One robot arm stands on a bracket made of two flat plates, 30 mm apart. Your part sits between them and passes the swing shaft's torque into both.

The shaft is 15.01 mm in diameter and runs midway between the plates, parallel to them. Its 5 mm wide key is 32 mm long and stands 2 mm proud, toward one plate. Along the shaft there are 65 mm between a collar and a spacer, and the part must fill them.

Each plate has six 4.5 mm holes for M4 through bolts: three along the shaft, 27.5 mm apart, in two rows 22.5 mm either side of its axis. The middle pair stands halfway along the part.

Peak torque is 43 N m in both directions, without play. The part swings with the arm, so spare the grams. Sixteen are needed yearly.

At 43 N m the key pushes with 43 / 0.0075 = 5.7 kN on a flank of about 27 × 2 mm, roughly 106 MPa. Aluminium 6061-T6 bears that; a printed plastic block would not.

The block is 65 × 54 × 30 mm, which fills the space and reaches 4.5 mm past the bolt rows. Only a spine 21 mm wide along the shaft and the six bolt lugs do any work. Four notches between the lugs, 18.5 mm wide, remove the rest. Their 5.5 mm corners suit an ordinary end mill.

The bore is reamed to 15.03 mm, so the part slides onto the shaft by hand. The keyway is broached right through, 2.3 mm deep, and points at a plate, where 5.2 mm of wall is left. At the spine's sides there are only 3 mm.

The part in FreeCAD (millimetres):

```python
"""Swing clamp. Its key takes the drive's whole moment, with 106 MPa on its flank at the peak."""

import FreeCAD as App
import Part
from FreeCAD import Vector

CLEAR = {3: 3.4, 4: 4.5, 5: 5.5, 6: 6.6}  # clearance holes
KEY = 5
KEY_HUB = 2.3
FIT = 0.01  # the shaft is so much over size; a hub that slides over it is reamed three times as much over
SHAFT_D = 15
CLAMP_L = 65
CLAMP_SPINE = 21
CLAMP_LUG = 9
CLAMP_PITCH, CLAMP_ROW = 27.5, 22.5
FORK_GAP = 30


def grid_of(size, at=(0, 0)):
    return sorted({(at[0] + i * size[0] / 2, at[1] + j * size[1] / 2) for i in (-1, 1) for j in (-1, 1)})


CLAMP_HOLES = [(k * CLAMP_PITCH, side * CLAMP_ROW) for k in (-1, 0, 1) for side in (-1, 1)]


def through(part, spots, d, normal=Vector(0, 0, 1), reach=200):
    """Holes right through, square to the plane."""
    return part.cut([Part.makeCylinder(d / 2, 2 * reach, Vector(*spot) - normal * reach, normal) for spot in spots])


def rounded_block(length, width, height, radius, at=(0, 0)):
    """Block centred on the spot, with its upright edges rounded."""
    corner = Vector(at[0] - length / 2, at[1] - width / 2, -height / 2)
    block = Part.makeBox(length, width, height, corner)
    return block.makeFillet(radius, [e for e in block.Edges if e.BoundBox.ZLength > height / 2])


def shaft_hub(bore):
    """Bolted between the bracket's plates, round the swing shaft."""
    hub = rounded_block(CLAMP_L, 2 * CLAMP_ROW + CLAMP_LUG, FORK_GAP, 4)
    # notches between the lugs save weight
    hub = hub.cut([
        rounded_block(CLAMP_PITCH - CLAMP_LUG, 40, FORK_GAP, 5.5, spot)
        for spot in grid_of((CLAMP_PITCH, CLAMP_SPINE + 40))
    ])
    return through(hub, [(0, 0)], bore, Vector(1, 0, 0))


clamp = shaft_hub(SHAFT_D + 3 * FIT)
clamp = clamp.cut(Part.makeBox(CLAMP_L, KEY, SHAFT_D / 2 + KEY_HUB, Vector(-CLAMP_L / 2, -KEY / 2, 0)))
clamp = through(clamp, CLAMP_HOLES, CLEAR[4])

result = clamp.removeSplitter()
Part.show(result)
```
